A steel rack inside a 30.015 mm anodised bore is pressed against the wall by its own gear teeth. Something has to slide between them, and that is your part. The datum is the centre of the rack's flat underside, which lies 12.68 mm below the bore's axis.

The underside is 44 mm long and 10 wide. Two 2 mm pins stand 1.6 mm out of it, 10 mm to each side of the datum. Pistons close off both ends of the rack, so stay within its length.

The load is up to 257 N and leans toward the leading end; the pistons have guides of their own for the rest. Speed is up to 50 mm/s, back and forth. There is grease from assembly, then only dry air, at 0 to 60 °C. Friction must stay near 0.1, as the actuator's torque depends on it. Quantity: 5,000 a year.

Low friction on little grease points to acetal, in a bearing grade with 20% PTFE. Moulding gives the curved back without any machining.

I use nearly the whole rack: 43 mm long and 10 wide. The mean pressure is then about 257/(43 × 10) = 0.6 MPa. The back has a 14.96 mm radius, just under the bore's, so it beds on the wall along its middle instead of riding on its edges. That makes the part 2.3 mm thick at the centre, and the pins end 0.7 mm short of the bore.

Each end has a ramp, 0.3 mm deep over 1.2 mm, so that it rides over the grease and does not scrape it away. The mould parts at the flat face, and the sides have 2° of draft. Two plain 2 mm holes take the pins.

The model, in OpenSCAD:

```openscad
// Slider. Its flat face is z = 0; its back has a radius just under the bore's, and a ramp at each end that rides over the grease.

$fn = 96;

BORE = 30; // H9 once anodised
LEAD_IN = 0.3;
MODULE = 0.8;
TEETH = 16;
SHIFT = 0.1;
ROLL_R = MODULE * TEETH / 2;
RACK_LENGTH = 44;
RACK_WIDTH = 10;
RACK_HEIGHT = 7;
RACK_DROP = ROLL_R + SHIFT * MODULE;
RACK_BACK = MODULE - RACK_HEIGHT;
PIN_D = 2;
PIN_SPACING = 20;
SLIDER_LENGTH = RACK_LENGTH - 1;
SLIDER_DRAFT = 2;
SLIDER_R = BORE / 2 - 0.04;
SLIDER_TOP = RACK_DROP - RACK_BACK;

half = SLIDER_LENGTH / 2;
ramp = 4 * LEAD_IN;
depth = 4;
corner_r = 1;
eps = 0.01;

// Rounded block that narrows downwards from z = 0
module drafted_block() {
    hull()
        for (x = [-1, 1], y = [-1, 1])
            translate([x * (half - corner_r), y * (RACK_WIDTH / 2 - corner_r), -depth])
                cylinder(h = depth, r1 = corner_r - depth * tan(SLIDER_DRAFT), r2 = corner_r);
}

// Round back about the bore's axis; the ramps run on past the slider's ends
module back() {
    translate([0, 0, SLIDER_TOP])
        rotate([0, 90, 0])
            rotate_extrude($fn = 360)
                polygon([
                    [0, -half - ramp],
                    [SLIDER_R - 2 * LEAD_IN, -half - ramp],
                    [SLIDER_R, ramp - half],
                    [SLIDER_R, half - ramp],
                    [SLIDER_R - 2 * LEAD_IN, half + ramp],
                    [0, half + ramp]
                ]);
}

difference() {
    intersection() {
        drafted_block();
        back();
    }
    for (x = [-1, 1])
        translate([x * PIN_SPACING / 2, 0, -depth])
            cylinder(h = depth + eps, d = PIN_D);
}
```
